- Holds a customer's 8 mm inductive switch on the side of a gripper, adjustable along the stroke.
- Datum: the housing's side face, on the centre line of a 5 mm wide slot that runs along the stroke.
- In the slot slides a steel nut with two M2.5 threads, 12.6 mm apart along the slot.
- The switch points at right angles to the slot, along the face, at bolt heads that stand 4.5 to 7.3 mm off the face.
- It must be possible to fix the clamp first and set the switch's depth afterwards.
- No load beyond the switch and its cable; coolant drips, chips and robot motion.
- Room: 15 mm out from the face.
- 1,000 a year.

Setting position and depth separately needs two screws with separate jobs. The 8 mm bore lies between them. A slit about 1 mm wide runs from the bore to one end only. The screw on the solid side locks the clamp to the nut, and the one that crosses the slit closes the bore on the switch.

Glass-filled PA6 is stiff enough to grip and still flexes at the slit. The body is moulded, with its parting line through the bore's axis and 1 degree of draft both ways. One slide forms bore and slit together, so the slit is drafted along the bore.

The axis stands 5.3 mm off the face, which aims the switch at the bolt heads and leaves 1.3 mm of wall below the bore. The block measures 19.5 × 10 mm and rises to 10.8 mm at a slight crown, which gives 1.5 mm above the bore. The screw heads are countersunk.

CAD program (build123d, mm):

```python
"""Sensor clamp."""

from math import radians, tan
from build123d import *

CLAMP_L, CLAMP_W, CLAMP_H, CLAMP_CROWN, CLAMP_DRAFT = 19.5, 10, 10, 0.8, 1
SENSOR_D, SENSOR_H, CLAMP_SLIT = 8, 5.3, 1  # for an M8 or 8 mm proximity switch, IEC 60947-5-2
CLAMP_PITCH = 12.6
CLAMP_SCREWS = (-CLAMP_PITCH / 2, CLAMP_PITCH / 2)
SMALL_CLEAR_D, SMALL_SINK_D = 2.9, 5.6  # for ISO 10642 M2.5


def clamp_slit():
    """Section of the clamp's slit, drafted along the bore."""
    with BuildSketch(Plane.YZ, mode=Mode.PRIVATE) as slit:
        with Locations((0, SENSOR_H)):
            Trapezoid(CLAMP_SLIT + CLAMP_W * tan(radians(CLAMP_DRAFT)), CLAMP_W + 1, 90 - CLAMP_DRAFT, rotation=90)
    return slit.sketch


with BuildPart() as clamp:
    # Drafted both ways from the parting line, which runs through the bore
    for amount in (CLAMP_H + CLAMP_CROWN - SENSOR_H + 1, -SENSOR_H):
        with BuildSketch(Plane.XY.offset(SENSOR_H)):
            Rectangle(CLAMP_L, CLAMP_W)
        extrude(amount=amount, taper=CLAMP_DRAFT)
    with BuildSketch(Plane.XZ):
        with BuildLine():
            crown = ThreePointArc((-CLAMP_L / 2, CLAMP_H), (0, CLAMP_H + CLAMP_CROWN), (CLAMP_L / 2, CLAMP_H))
            Polyline(crown @ 1, (CLAMP_L / 2, 2 * CLAMP_H), (-CLAMP_L / 2, 2 * CLAMP_H), crown @ 0)
        make_face()
        with Locations((0, SENSOR_H)):
            Circle(SENSOR_D / 2)
    extrude(amount=CLAMP_W, both=True, mode=Mode.SUBTRACT)
    # One screw locks the clamp in its slot; the other crosses the slit and grips the switch
    extrude(clamp_slit(), amount=CLAMP_L, mode=Mode.SUBTRACT)
    with Locations(*[(x, 0, CLAMP_H) for x in CLAMP_SCREWS]):
        CounterSinkHole(SMALL_CLEAR_D / 2, SMALL_SINK_D / 2, counter_sink_angle=90)

result = clamp.part
```
